- One of four cross members that join two side plates into a rigid brush head, and by which the head is screwed into a crawler's arm.
- Head plates: 3 mm thick, inner faces 53 mm apart, with 8.3 mm holes for this part.
- The arm's cheeks lie outside them: 2 mm steel, 60 mm apart inside, with 5.5 mm holes on the same line for M5 × 12 button screws.
- The head must hold together on the bench before it goes into the arm. A motor mount, also 53 mm wide, is screwed between the plates in front of the ties.
- Worst load across one tie: about 80 N, from the head's weight and 20 N of brush pressure.
- Dust, vibration and wash water.
- 1600 a year.

One screw at each end has to clamp cheek, head plate and tie together. So the tie gets a shoulder for the plate to bear on: 12 mm bar, 53 mm between shoulders, with an 8 mm spigot at each end.

The spigot is 2.8 mm long in a 3 mm plate. It stops 0.2 mm below the plate's outside, so the screw presses the cheek on the plate and not on the spigot. The spigots also line up plates and ties while the head is built on the bench; they are loose in their holes, and the motor mount's screws keep the plates on them.

The head is 59 mm wide in a 60 mm channel, and the screws pull the cheeks in over that last millimetre. Each M5 × 12 then reaches almost 10 mm into the tie, and the threads are 13 mm deep.

An 80 N load hardly stresses 12 mm aluminium, so bright 6061 bar is enough, turned at both ends.

The model, in CadQuery:

```python
"""Head tie."""

import cadquery as cq

LEAD = 0.5  # lead-in chamfer of the spigots
PITCH = {3: 0.5, 4: 0.7, 5: 0.8, 6: 1}  # ISO 261
END_TAP = 13
ARM_W = 64
ARM_T = 2
ARM_INSIDE = ARM_W - 2 * ARM_T
HEAD_PLATE_T = 3
HEAD_PLAY = 1
HEAD_W = ARM_INSIDE - HEAD_PLAY
TIE_L = HEAD_W - 2 * HEAD_PLATE_T
TIE_D, TIE_SPIGOT_D, TIE_SPIGOT = 12, 8, 2.8


def tapped(d, depth, spare=3):
    """A blind thread down -z, and its core hole some spare pitches deeper."""
    core, deep = d - PITCH[d], depth + spare * PITCH[d]
    return (
        cq.Workplane("XZ")
        .polyline([(0, 0), (d / 2, 0), (d / 2, -depth), (core / 2, -depth), (core / 2, -deep), (0, -deep - 0.3 * core)])
        .close()
        .revolve(360, (0, 0, 0), (0, 1, 0))
    )


half, end = TIE_L / 2, TIE_L / 2 + TIE_SPIGOT
thread = tapped(5, END_TAP).translate((0, 0, end))
tie = (
    cq.Workplane("XY")
    .circle(TIE_SPIGOT_D / 2)
    .extrude(end, both=True)
    .faces("<Z or >Z")
    .edges()
    .chamfer(LEAD)
    .union(cq.Workplane("XY").circle(TIE_D / 2).extrude(half, both=True))
    .cut(thread)
    .cut(thread.mirror("XY"))
)

result = tie
```
